- A spacecraft's vane corrects its own angle by sunlight: the more light falls on this part, the warmer the mechanism gets.
- It sits on the end of a 2 mm copper rod, which turns slowly with the vane's shaft. The rod stands 6 mm out of a fixed support arm, whose outer face is z = 0, through the middle of a 17 mm hole.
- A shade covers it, with its roof 30 mm from the rod's axis. The roof has a window 7 mm square, from z = 6 to 13, which begins exactly over the axis and extends to one side.
- With the craft pointed true, half the part's width should be lit.
- The light caught must not depend on how far the shaft has turned.
- 16 a year, for vacuum. No load but its own weight.

Since the shaft turns, the lit shape must look the same from every side, so this is a plain cylinder. I turn it from 6061-T6, which carries heat well, and paint it black.

It is 6 mm in diameter and 13 mm long, so it ends level with the window's far edge. Seen from the Sun, 3 × 7 mm is lit when the craft points true. As the window is 30 mm away, the shadow's edge moves about 1 mm for 1.9° of tilt: the lit width runs from nothing to the full 6 mm over roughly 6° each way.

The rod goes into a blind hole 2.1 mm wide and 6 mm deep, with 0.1 mm for adhesive. The part beyond it, right under the window, is solid.

Near Earth, 21 mm² catches only about 0.03 W. Whether that warms the mechanism enough has to be tested.

The part in build123d (millimetres):

```python
"""Heat absorber."""

import functools
from build123d import *

GLUE = 0.1  # bond line on the diameter of a round seat
LEAD = 0.5  # chamfer on the free end
HEAT_ROD = (2, 34)
ABSORBER = (6, 13)
ADD = Mode.ADD
piece = functools.cache


def turned(profile, mode=ADD):
    """Revolves points (diameter, z) about z. A third number is the radius of the arc that leads to that point."""
    points = [(p[0] / 2, p[1]) for p in profile]
    with BuildSketch(Plane.XZ) as section:
        with BuildLine():
            for a, b, row in zip([points[-1], *points], points, profile):
                RadiusArc(a, b, row[2]) if len(row) > 2 else Line(a, b)
        make_face()
    revolve(section.sketch, Axis.Z, mode=mode)


@piece
def make_heat_absorber():
    d, length = ABSORBER
    with BuildPart() as part:
        turned([(HEAT_ROD[0] + GLUE, 0), (d, 0), (d, length - LEAD), (d - 2 * LEAD, length), (0, length), (0, 6), (HEAT_ROD[0] + GLUE, 6)])
    return part.part


result = make_heat_absorber()
```
